This is the side and rear cover on one side of a portable ball launcher; the machine is also carried by it. Datum: swivel axis (x rearward), court (z), body's middle plane.
- Outer face 122.5 mm from the middle; rear at about x = 213.
- Frame: a plate face at 56 mm, with 2.3 mm holes at (-30, 150), (85, 180), (85, 112).
- Front cover: edge through (109, 26), (109, 82), (-42, 82), (-77, 118), (-77, 295). Its bosses end 112 mm from the middle, at (-86, 135), (-86, 205), (-86, 275), (0, 73), (92, 73).
- Top cover: edge through (-58, 305), (-29, 337), (-9, 342), (110, 361), (144, 371), (147, 420), then level to the rear; screw at (134, 386).
- Battery: 124 x 122 mm, centred at z = 221, drawn out rearward. It starts at x = 114, in a dock of 129 x 127 mm that reaches from x = 108 to 136.
- Hand hold: 96 N, doubled by jerks.
- Vent warm air, keep fingers out. Hand access behind a hatch, x -65 to 106, z 93 to 210. The hatch is 2.5 mm thick, with screws at (-56, 200), (98, 201) and 4 mm pegs at (-18, 104), (60, 104).
- Outdoors. 4,000 a year.

A large curved cover with many fixings is a moulding, in tough PC-ABS with a 2.5 mm wall that follows every recess.

One scoop does two jobs. Its floor lies up to 29 mm deep, so fingers hook under the ledge above it to lift the machine, and its grille of 4 mm holes lets air out but no finger in.

The frame is 66 mm further in. Three hollow posts reach it from the hatch's recess, so the screws sit at the bottom of deep wells and disappear under the hatch. Loads from the hand hold go down these posts into the metal. Between them is a 75 x 90 mm access opening.

Five tabs, offset inward by webs, lie behind the front cover's bosses; its screws go in from inside and don't show. Two more tabs stand behind the top cover's edge and keep it in line. A rounded notch at the rear, with a blended edge, clears the battery where it stands out of its dock. An opening in the notch's wall, 66 mm wide on this side of the middle, lets the dock through.

The model, in CadQuery:

```python
"""Near shell, on the -y side. The cheek is the front cover, the shoulder the top cover, and the upright the frame's plate.
The far side has a mirrored shell, which alone gets the switch pocket."""

import cadquery as cq
from math import comb, radians, tan

WALL, DRAFT, SEAM = 2.5, 1, 0.4
PILOT = 2.3
CLEAR3 = 3.4
BOSS_D = 6.6
SKIN_ROWS = [(20, -192, -72, 112, 202, 122.5), (60, -191.5, -72, 117, 213, 122.5), (110, -190.5, -72, 117, 211, 122.5),
             (220, -188.5, -72, 112, 202, 122.5), (290, -186.5, -72, 111, 200, 121.8), (350, -181.5, -74, 110, 198, 120.9),
             (390, -171, -80, 110, 196.5, 120.3), (420, -158, -88, 110, 195, 119.85), (436, -153, -91, 110, 194, 119.6),
             (452, -151, -92, 110, 193, 119.35)]
SIDE_Y = 122.5
SKIRT_Z = 26
SHOULDER_SEAM = [(-200, 278), (-76, 295), (-58, 305), (-29, 337), (-9, 342), (110, 361), (144, 371), (147, 420), (230, 420)]
CHEEK_SEAM = [(109, SKIRT_Z), (109, 82), (-42, 82), (-77, 118), (-77, 294.9)]
NOTCH, NOTCH_R, NOTCH_BLEND = [(240, 72), (135, 159), (121, 180), (121, 268), (135, 295), (240, 408)], 20, 4
VENT = [(-57, 218), (114, 216), (114, 347), (-24, 324), (-57, 292)]
VENT_FLOOR = [(-57, 29), (30, 23), (106, 0)]  # x, depth; the machine is carried by the ledges over these scoops
GRILLE, GRILLE_PITCH, GRILLE_D = [(-44, 228), (-24, 225), (-2, 244), (4, 310), (-14, 316), (-44, 288)], 6.5, 4
HATCH = [(-65, 125), (-28, 93), (106, 93), (106, 210), (-65, 210)]
HATCH_SCREWS, HATCH_PEGS = [(-56, 200), (98, 201)], [(-18, 104), (60, 104)]
MODULE_BAY = (-9, 118, 66, 208)  # opening behind the hatch
FRAME_POSTS = [(-30, 150), (85, 180), (85, 112)]  # side shell to upright
CHEEK_TABS = [(-86, 135), (-86, 205), (-86, 275)]
TAIL_TABS = [(0, 73), (92, 73)]
TAB_Y = 112
SEAM_TABS = [(20, 347), (134, 368)]  # behind the shoulder's edge
SHOULDER_SCREW = (134, 386)
SHEET_T = 2
UPRIGHT_Y = 54
UPRIGHT_OUT = UPRIGHT_Y + SHEET_T
BATTERY_Z = 221
BATTERY_HALF = (62, 61)


def rect(x0, y0, x1, y1):
    return [(x0, y0), (x1, y0), (x1, y1), (x0, y1)]


def winding(points):
    return 1 if sum(a[0] * b[1] - b[0] * a[1] for a, b in zip(points, points[1:] + points[:1])) > 0 else -1


def grown(points, by):
    """An outline with all its edges moved outward."""
    turn, out = winding(points), []
    for a, b, c in zip(points[-1:] + points[:-1], points, points[1:] + points[:1]):
        m, n = (cq.Vector(q[1] - p[1], p[0] - q[0]).normalized() * turn for p, q in ((a, b), (b, c)))
        move = (m + n) * (by / (1 + m.dot(n)))
        out.append((b[0] + move.x, b[1] + move.y))
    return out


def span(points, x):
    """Lowest and highest point of an outline at x."""
    cuts = [a[1] + (b[1] - a[1]) * (x - a[0]) / (b[0] - a[0]) for a, b in zip(points, points[1:] + points[:1]) if (a[0] < x) != (b[0] < x)]
    return (min(cuts), max(cuts)) if cuts else (1, 0)


def side(y):
    """The plane at y, with coordinates x and z; it faces -y."""
    return cq.Plane.named("XZ", (0, y, 0))


def across(x):
    """The plane at x, with coordinates y and z; it faces +x."""
    return cq.Plane.named("YZ", (x, 0, 0))


def shape_of(points, r=0):
    """A face with an outline; r rounds all corners, or each by its own radius."""
    outline = [cq.Vector(x, y, 0) for x, y in points[::winding(points)]]
    face = cq.Face.makeFromWires(cq.Wire.makePolygon(outline, close=True))
    for corner, radius in zip(points, r if isinstance(r, (list, tuple)) else [r] * len(points)):
        if radius:
            at = cq.Vector(*corner, 0)
            face = face.fillet2D(radius, [min(face.Vertices(), key=lambda v: (v.Center() - at).Length)])
    return face


def prism(plane, points, depth, draft=0, r=0):
    """An outline extruded from a plane, narrowing by its draft."""
    solid = cq.Solid.extrudeLinear(shape_of(points, r), cq.Vector(0, 0, abs(depth)), draft)
    if depth < 0:
        solid = solid.mirror("XY")
    return cq.Workplane(obj=solid.moved(cq.Location(plane)))


def spun(at, profile):
    """An (r, -y) outline revolved about the line along y at a point (x, z)."""
    return (
        cq.Workplane("XY", origin=(at[0], 0, at[1]))
        .polyline([(r, -depth) for r, depth in profile])
        .close()
        .revolve(360, (0, 0, 0), (0, 1, 0))
    )


def post(at, d, y0, y1, draft=0):
    """A round post along y that is d across at -y0."""
    return spun(at, [(0, y0), (d / 2, y0), (d / 2 - abs(y1 - y0) * tan(radians(draft)), y1), (0, y1)])


def ruled(*sections):
    """A straight loft between faces, each given with its plane."""
    wires = [face.moved(cq.Location(plane)).outerWire() for plane, face in sections]
    return cq.Workplane(obj=cq.Solid.makeLoft(wires, True))


def skin_row(z, inset=0):
    """Plan sizes of the skin at a height, on curves through the rows that never overshoot them."""
    rates = [[(v - u) / (b[0] - a[0]) for u, v in zip(a, b)] for a, b in zip(SKIN_ROWS, SKIN_ROWS[1:])]
    slopes = [rates[0], *([2 * p * q / (p + q) if p * q > 0 else 0 for p, q in zip(a, b)] for a, b in zip(rates, rates[1:])), rates[-1]]
    k = max(i for i, row in enumerate(SKIN_ROWS[:-1]) if row[0] <= z)
    h = SKIN_ROWS[k + 1][0] - SKIN_ROWS[k][0]
    t = (z - SKIN_ROWS[k][0]) / h
    _, front, start, end, rear, half = [(1 + 2 * t) * (1 - t) ** 2 * a + t * (1 - t) ** 2 * h * p + t * t * (3 - 2 * t) * b + t * t * (t - 1) * h * q
                                        for a, b, p, q in zip(SKIN_ROWS[k], SKIN_ROWS[k + 1], slopes[k], slopes[k + 1])]
    return front + inset, start, end, rear - inset, half - inset


def corner_poles(front, start, end, rear, half):
    """Control points of the front and the rear corner; the rear leans in from the middle for draft."""
    a, b = start - front, rear - end
    return ([(front, 0), (front, 0.45 * half), (front, 0.72 * half), (front + 0.22 * a, half), (front + 0.55 * a, half), (start, half)],
            [(end, half), (end + 0.45 * b, half), (end + 0.8 * b, half), (rear - 2, 0.68 * half), (rear - 1.3, 0.42 * half), (rear, 0)])


def plan(z, sizes):
    nose, tail = corner_poles(*sizes)
    edges = []
    for s in (1, -1):
        a, b = ([cq.Vector(x, s * y, z) for x, y in poles] for poles in (nose, tail))
        runs = [a, [a[-1], b[0]], b]
        edges += [cq.Edge.makeBezier(run[::s]) if len(run) > 2 else cq.Edge.makeLine(*run[::s]) for run in runs[::s]]
    return cq.Wire.assembleEdges(edges)


def rear_corner_y(x, z):
    """Half width of the skin on its rear corner."""
    poles = corner_poles(*skin_row(z))[1]
    curve = [[sum(comb(5, i) * t ** i * (1 - t) ** (5 - i) * p[k] for i, p in enumerate(poles)) for k in (0, 1)] for t in (n / 400 for n in range(401))]
    return min(curve, key=lambda p: abs(p[0] - x))[1]


def skin(inset=0):
    low, high, steps = SKIN_ROWS[0][0], SKIN_ROWS[-1][0], 24
    heights = [low + (high - low) * k / steps for k in range(steps + 1)]
    return cq.Workplane(obj=cq.Solid.makeLoft([plan(z, skin_row(z, inset)) for z in heights]))


def over_vent_floor(k, inset=0):
    """The space outside the steep or the gentle part of the near vent scoop's floor."""
    (x0, d0), (x1, d1) = VENT_FLOOR[k:k + 2]
    floor = cq.Plane((x0, d0 - SIDE_Y, 0), (x1 - x0, d1 - d0, 0), (d1 - d0, x0 - x1, 0))
    return cq.Workplane(floor).workplane(offset=-inset).box(600, 1000, 200, centered=(True, True, False))


def flank(inset):
    """The skin with the battery notch, vent scoop and hatch recess of the near side, moved in by inset."""
    notch = prism(side(-SIDE_Y - 5), grown(NOTCH, inset), -SIDE_Y - 8, DRAFT, [0, *[NOTCH_R + inset] * 4, 0])
    blend = [(side(y), shape_of(grown(NOTCH, by + 1.2 * inset), [0, *[NOTCH_R + by + inset] * 4, 0]))
             for y, by in ((-SIDE_Y - 1, NOTCH_BLEND), (2 * NOTCH_BLEND - SIDE_Y, -1))]
    scoop = prism(side(-SIDE_Y - 2), grown(VENT, inset), -VENT_FLOOR[0][1] - 8, 4, 8 + inset)
    scoop = scoop.intersect(over_vent_floor(0, inset)).intersect(over_vent_floor(1, inset))
    recess = prism(side(-SIDE_Y - 2), grown(HATCH, 0.8 + inset), -2 - WALL - inset, 2, 6 + inset)
    return skin(inset).cut(notch).cut(ruled(*blend)).cut(scoop).cut(recess)


SHOULDER_SCREW_Y = rear_corner_y(*SHOULDER_SCREW) - 0.4


def cheek_tabs():
    """Outline of each tab that a cheek is screwed to, and of the root and the tip of the web that carries it."""
    x, z = CHEEK_SEAM[-1][0] + SEAM / 2, CHEEK_SEAM[1][1] + SEAM / 2
    return ([(rect(u - 6, v - 7, x + 1.5, v + 7), rect(x - 0.05, v - 7.4, x + 2.6, v + 7.4), rect(x - 0.25, v - 7.2, x + 2.4, v + 7.2)) for u, v in CHEEK_TABS]
            + [(rect(u - 7, v - 6, u + 7, z + 1.5), rect(u - 7.4, z - 0.05, u + 7.4, z + 2.6), rect(u - 7.2, z - 0.25, u + 7.2, z + 2.4)) for u, v in TAIL_TABS])


def seam_tabs():
    """Outline of each tab behind the shoulder's edge."""
    return [rect(x - 8, z - 8, x + 8, z + (25 if x == SHOULDER_SCREW[0] else 8)) for x, z in SEAM_TABS]


def dock_opening():
    y, z = BATTERY_HALF[0] + 4, BATTERY_HALF[1] + 2.5
    lean = (y + 1) * tan(radians(3))  # where the mould's halves shut
    return prism(across(100), [(-y, BATTERY_Z - z), (1, BATTERY_Z - z - lean), (1, BATTERY_Z + z + lean), (-y, BATTERY_Z + z)], 60, r=[9, 0, 0, 9])


def frame_wells():
    """Screw wells from the hatch recess down to the upright."""
    well = [(0, UPRIGHT_OUT - 1), (1.7, UPRIGHT_OUT - 1), (1.7, UPRIGHT_OUT + WALL), (3.4, UPRIGHT_OUT + WALL), (4.2, SIDE_Y), (0, SIDE_Y)]
    return [spun(at, well) for at in FRAME_POSTS]


seat = SIDE_Y - WALL
region = grown([(230, SKIRT_Z - SEAM / 2), (CHEEK_SEAM[0][0], SKIRT_Z - SEAM / 2)] + CHEEK_SEAM[1:] + SHOULDER_SEAM[2:], -SEAM / 2)
region = prism(side(-SEAM / 2), region, 150)
part = flank(0).cut(flank(WALL)).intersect(region).cut(dock_opening())

# tabs for the cheek and behind the shoulder
for tab, root, tip in cheek_tabs():
    part = part.union(prism(side(-TAB_Y), tab, -WALL))
    part = part.union(ruled((side(2 - SIDE_Y), shape_of(root)), (side(WALL - TAB_Y), shape_of(tip))))
behind, within, inside = skin(WALL + 0.2), skin(WALL / 2), skin(WALL + 1.9)
for outline in seam_tabs():
    tab = prism(side(-90), outline, 40)
    part = part.union(tab.intersect(behind).union(tab.intersect(region).intersect(within)).cut(inside))

# bosses for the frame, hatch and shoulder screws
for at in FRAME_POSTS:
    part = part.union(post(at, 12.6, seat - 1, UPRIGHT_OUT, 0.7))
for at in HATCH_SCREWS:
    part = part.union(post(at, BOSS_D, seat - 1, seat - 12, DRAFT))
part = part.union(post(SHOULDER_SCREW, BOSS_D, SHOULDER_SCREW_Y - 3.2, SHOULDER_SCREW_Y - 12, DRAFT))
for well in frame_wells():
    part = part.cut(well)
holes = (
    cq.Workplane(side(-95))
    .pushPoints([*HATCH_SCREWS, SHOULDER_SCREW])
    .circle(PILOT / 2)
    .pushPoints(HATCH_PEGS)
    .circle(2.2)
    .pushPoints(CHEEK_TABS + TAIL_TABS)
    .circle(CLEAR3 / 2)
    .extrude(30)
)
part = part.cut(holes).cut(prism(side(-95), rect(*MODULE_BAY), 30, r=6))

# vent grille
rows = [(GRILLE[0][0] + 2 + GRILLE_PITCH * 0.87 * i, GRILLE[0][1] + GRILLE_PITCH * (j + i % 2 / 2)) for i in range(9) for j in range(14)]
grille = (
    cq.Workplane(side(-90))
    .pushPoints([(x, z) for x, z in rows if span(GRILLE, x)[0] <= z <= span(GRILLE, x)[1]])
    .circle(GRILLE_D / 2)
    .extrude(22)
)

result = part.cut(grille)
```
